Four short struts push a vehicle's lifting frame up from levers that swing 30° above and below level. With the lever's shaft as datum, its 16 mm pin moves on a radius of 60 mm, and the frame's 16 mm pin stands 56 mm ahead of the shaft, 97 above it when lowered and 157 when raised. A strut normally carries up to 2 kN in compression, or 8 kN if the lift jams on it alone; each pin offers 12.2 mm of running length up to its circlip, of which 1 mm next to the lever, or next to the frame's lug that lies flush with it, must be a bearing flange. No one will grease the joints, and 2,000 struts are needed a year.

The length follows from the two end positions: the lever's pin then lies 52 mm ahead of the shaft and 30 below or above it, so the centres are √(4² + 127²) = 127.1 mm apart. The strut leans less than 2° either way.

I cut it from S355 plate by laser, face it to 11 mm and ream both eyes in one set-up. Each eye has an 18 mm bore for a PTFE-lined bush, 16 inside and 12 long, which needs no grease. The bush's 1 mm flange runs against the lever or the lug, and its other end finishes flush with the plate. At 2 kN the lining carries 2,000 / (16 × 12) = 10 MPa, and in a jam 42.

The shank is 20 wide, so 8 kN gives 8,000 / 220 = 36 MPa. The eyes have a radius of 16, which leaves 7 mm round each bush, and 15 mm fillets join them to the shank.

CAD program (CadQuery, mm):

```python
"""Lift link. The origin is the centre of the eye on the lever's pin, not the lever's shaft; x points to the frame's pin, and the bushes' flanges lie on z = 0.

ROCKER_X, ROCKER_Z, LUG_X and FRAME_Z are places on the vehicle: x forward from the middle between its drive wheels, z up from the floor.
"""

import math
import cadquery as cq

WHEEL_D = 160
AXLE_Z = WHEEL_D / 2
LEVER = 60
SWING = 30
ROCKER_X = (65, -175)
ROCKER_Z = AXLE_Z
LINK_T, LINK_W, LINK_BORE, LINK_EYE_R = 11, 20, 18, 16
LUG_X = 121
LUG_H = 25
FRAME_Z = 202
LEAD_IN = 0.6  # chamfer at the mouth of every seat


def sin(a):
    return math.sin(math.radians(a))


def cos(a):
    return math.cos(math.radians(a))


def polar(r, a):
    return (r * cos(a), r * sin(a))


def moved(points, at):
    return [(x + at[0], y + at[1]) for x, y in points]


TIPS = [moved([polar(LEVER, -SWING)], (x, ROCKER_Z))[0] for x in ROCKER_X]
LUGS = [(LUG_X, FRAME_Z - LUG_H), (LUG_X + ROCKER_X[1] - ROCKER_X[0], FRAME_Z - LUG_H)]
LINK_L = math.dist(TIPS[0], LUGS[0])
length = LINK_L
width = LINK_W
eye_r = LINK_EYE_R
bore = LINK_BORE
eyes = [(0, 0), (length, 0)]

bar = (
    cq.Workplane("XY")
    .rect(length, width, centered=(False, True))
    .extrude(LINK_T)
    .pushPoints(eyes)
    .circle(eye_r)
    .extrude(LINK_T)
)
bar = (
    bar.edges("|Z")
    .filter(lambda e: abs(abs(e.Center().y) - width / 2) < 0.01)
    .fillet(15)
)

bores = cq.Workplane("XY").pushPoints(eyes).circle(bore / 2).extrude(LINK_T)
bar = bar.cut(bores)
bar = (
    bar.faces("<Z")
    .edges("%CIRCLE")
    .edges(cq.selectors.RadiusNthSelector(0))
    .chamfer(LEAD_IN)
)

result = bar
```
